This is the beam of a motor-driven slide, 300 a year. A ball-guided slider runs inside it. Datum: bed face z 0, centreline y 0, drive end x 0; length 1,240 mm.

- Bed: M5 cap screws from above (8.5 mm heads) at y ±34, twelve per row, 100 pitch from x 24.5. Pins 5 mm, 6 high, at y −34, x 74.5 and 1,174.5.
- Two steel raceways, 4.6 x 9.6 section, centred at z 18, faces at y ±21.5. Each carries 507 N and 38 N m of pitch without shifting.
- Slider: 42.4 wide near z 18, lowest point z 11.5, 36 wide where it leaves the top.
- End blocks: four M4 per end, y ±33, z 7 and 29.5.
- Top at z 63: cover strip on magnetic tapes, 3 x 1, at y ±20.7.
- Front: sensor plates set anywhere by M3 hexagon nuts at z 58.
- Back: M3 lead clip, x 112, z 5.
- Mass under 7 kg.

One constant section over 1,240 mm suits an extrusion. In 6063-T6 it weighs about 6.3 kg. Stock left on the foot and in the raceway channels is milled off.

The bed screws shape the outside. The foot is 80 wide and its ledge, at z 37, carries the heads. Above it the neck narrows to 54, which leaves 2.75 mm beside each head. A 3 mm relief under the foot leaves two lands, each 16 wide, to sit on the bed.

Inside, the room is 43 wide with its floor at z 10.5, and the mouth is 38, so the slider's neck has 1 mm each side. The raceways slide into channels, whose lips are then rolled over their edges; this holds them along their whole length without screws.

One bed pin has a round hole and the other a slot with 2 mm of run, which takes up pitch error. T-slots with a 3.4 mouth and 5.8 inside hold M3 nuts from turning.

The model, in CadQuery:

```python
"""Body. With its lips rolled over the raceways."""

import math
import cadquery as cq

LEAD_IN = 0.5
PITCH = {3: 0.5, 4: 0.7, 5: 0.8, 6: 1}
TAP_DRILL = {3: 2.5, 4: 3.3, 5: 4.2, 6: 5}
CLEARANCE = {3: 3.4, 4: 4.5, 5: 5.5}
DRILL_POINT = 140
DOWEL_D = 4
DOWEL_DEPTH = 5.5
DOWEL_LEAD_IN = 0.3
BODY_L, BODY_H = 1240, 63
FOOT_W, RELIEF_W, RELIEF_H = 80, 42, 3  # relief between the two lands of the foot
RECESS_W, RECESS_Z = 77, (9, 23.5)
LEDGE_W, LEDGE_Z, LEDGE_CHAMFER = 82, 37, 1.5
NECK_W, BAND_W, BAND_Z = 54, 57, 53
T_SLOT_Z, T_SLOT_MOUTH, T_SLOT_LIP, T_SLOT_H, T_SLOT_DEPTH = 58, 3.4, 1.5, 5.8, 5  # for ISO 4032 M3 nuts
MOUTH_W, ROOM_W, ROOM_TOP, FLOOR_Z = 38, 43, 51.5, 10.5
TAPE_REBATE = (3.3, 1.1)
BASE_HOLE_X, BASE_HOLE_PITCH, BASE_HOLE_COUNT, BASE_HOLE_Y = 24.5, 100, 12, 34  # for ISO 4762 M5 screws
DATUM_X, DATUM_D, DATUM_RUN, DATUM_DEPTH = (74.5, 1174.5), 5, 2, 8  # H7 hole and slot for pins in the foot, whose sides are milled with them
END_SCREW_Y, END_SCREW_Z, END_TAP_DEPTH = 33, (7, 29.5), 13
END_SCREWS = [(s * END_SCREW_Y, z) for s in (-1, 1) for z in END_SCREW_Z]
CLIP_AT, CLIP_TAP_DEPTH = (112, 5), 6  # x, z of the sensor leads' clip on the back of the foot
BALL_Z = 18
RACE_T, RACE_H, RACE_PLAY = 4.6, 9.6, 0.06  # it slides into its channel with this play, which the rolling closes
RACE_LIP, FURROW = 0.7, (0.9, 1.2, 0.6)  # lips rolled over its edges; the roller's furrows: middle from the channel, width, depth
XP = (1, 0, 0)
XN = (-1, 0, 0)
YN = (0, -1, 0)
ZP = (0, 0, 1)


def facing(at, way):
    """A place whose z points along way."""
    return cq.Location(cq.Plane(origin=at, normal=way))


def both_sides(half):
    """A symmetric outline from the corners of its right half, bottom to top."""
    return half + [(-c[0], *c[1:]) for c in half[::-1]]


def outline(corners):
    """A sketch from corners (u, v) or (u, v, radius)."""
    points = [c[:2] for c in corners]
    sketch = cq.Sketch().polygon(points + points[:1])
    for r in {c[2] for c in corners if len(c) > 2 and c[2]}:
        rounded = [c[:2] for c in corners if c[2:] == (r,)]
        sketch = (
            sketch.reset()
            .vertices()
            .filter(lambda v: any(math.dist(v.toTuple()[:2], c) < 1e-6 for c in rounded))
            .fillet(r)
        )
    return sketch.reset()


def bore(part, places, way, d, depth, lead_in=0, point=False):
    """Holes that go in along way, flat at the bottom or with the drill's point."""
    tip = d / 2 / math.tan(math.radians(DRILL_POINT / 2)) if point else 0
    mouth = [(d / 2 + lead_in, 0), (d / 2, lead_in)] if lead_in else [(d / 2, 0)]
    cutter = (
        cq.Workplane("XZ")
        .polyline([(0, 0), *mouth, (d / 2, depth), (0, depth + tip)])
        .close()
        .revolve(360, (0, 0, 0), (0, 1, 0))
        .val()
    )
    return part.cut(cq.Compound.makeCompound([cutter.moved(facing(at, way)) for at in places]))


def tap_drill_depth(m, depth):
    return depth + 3 * PITCH[m]


def tapped(part, places, way, m, depth):
    part = bore(part, places, way, TAP_DRILL[m], tap_drill_depth(m, depth), point=True)
    return bore(part, places, way, m, depth)


def dowel_holes(part, places, way, d=DOWEL_D, depth=DOWEL_DEPTH):
    part = bore(part, places, way, round(d - 0.2, 1), depth + 0.6, point=True)
    return bore(part, places, way, d, depth, lead_in=DOWEL_LEAD_IN)


def channel_edge(stock, rolled):
    """Upper half of a raceway's channel, (y, height over the balls), from the wall to the channel's back."""
    wall, back, half = ROOM_W / 2, ROOM_W / 2 + RACE_T - stock, RACE_H / 2
    if not rolled:
        return [(y, half + RACE_PLAY / 2 - stock) for y in (wall, back)]
    middle, width, depth = FURROW
    return [(wall, half + middle + width / 2), (wall + depth, half + middle), (wall, half + middle - width / 2), (wall, half - RACE_LIP), (wall + RACE_LIP, half), (back, half)]


def body_section(stock=0, rolled=True):
    """The extrusion, (y, z, radius); stock is left on the foot, on its sides and in the raceway channels."""
    foot, recess, ledge, neck, band, mouth, room = (w / 2 for w in (FOOT_W, RECESS_W, LEDGE_W, NECK_W, BAND_W, MOUTH_W, ROOM_W))
    lip, back, r = band - T_SLOT_LIP, band - T_SLOT_DEPTH, 0.4
    rebate_w, rebate_depth = TAPE_REBATE
    channel = channel_edge(stock, rolled)
    slot = [(band, T_SLOT_MOUTH / 2), (lip, T_SLOT_MOUTH / 2), (lip, T_SLOT_H / 2), (back, T_SLOT_H / 2)]
    return both_sides([
        (RELIEF_W / 2, RELIEF_H), (RELIEF_W / 2 + RELIEF_H + stock, -stock), (foot + stock, -stock),
        (foot + stock, RECESS_Z[0], stock), (recess, RECESS_Z[0], r), (recess, RECESS_Z[1], r), (ledge, RECESS_Z[1], r),
        (ledge, LEDGE_Z - LEDGE_CHAMFER), (ledge - LEDGE_CHAMFER, LEDGE_Z), (neck, LEDGE_Z, r), (neck, BAND_Z, r), (band, BAND_Z, r),
        *[(y, T_SLOT_Z - z, r) for y, z in slot], *[(y, T_SLOT_Z + z, r) for y, z in slot[::-1]],
        (band, BODY_H - LEAD_IN), (band - LEAD_IN, BODY_H),
        (mouth + rebate_w, BODY_H), (mouth + rebate_w, BODY_H - rebate_depth), (mouth, BODY_H - rebate_depth), (mouth, ROOM_TOP + room - mouth), (room, ROOM_TOP),
        *[(y, BALL_Z + z) for y, z in channel], *[(y, BALL_Z - z) for y, z in channel[::-1]],
        (room, FLOOR_Z, 1)])


def base_holes():
    return [(BASE_HOLE_X + k * BASE_HOLE_PITCH, s * BASE_HOLE_Y) for s in (-1, 1) for k in range(BASE_HOLE_COUNT)]


rolled = True

body = cq.Workplane("YZ").placeSketch(outline(body_section(rolled=rolled))).extrude(BODY_L)
body = bore(body, [(x, y, 0) for x, y in base_holes()], ZP, CLEARANCE[5], LEDGE_Z)
body = dowel_holes(body, [(DATUM_X[0], -BASE_HOLE_Y, 0)], ZP, DATUM_D, DATUM_DEPTH)
body = body.cut(
    cq.Workplane("XY")
    .center(DATUM_X[1], -BASE_HOLE_Y)
    .slot2D(DATUM_RUN + DATUM_D, DATUM_D)
    .extrude(DATUM_DEPTH)
)
for x, way in ((0, XP), (BODY_L, XN)):
    body = tapped(body, [(x, y, z) for y, z in END_SCREWS], way, 4, END_TAP_DEPTH)
body = tapped(body, [(CLIP_AT[0], FOOT_W / 2, CLIP_AT[1])], YN, 3, CLIP_TAP_DEPTH)

result = body
```
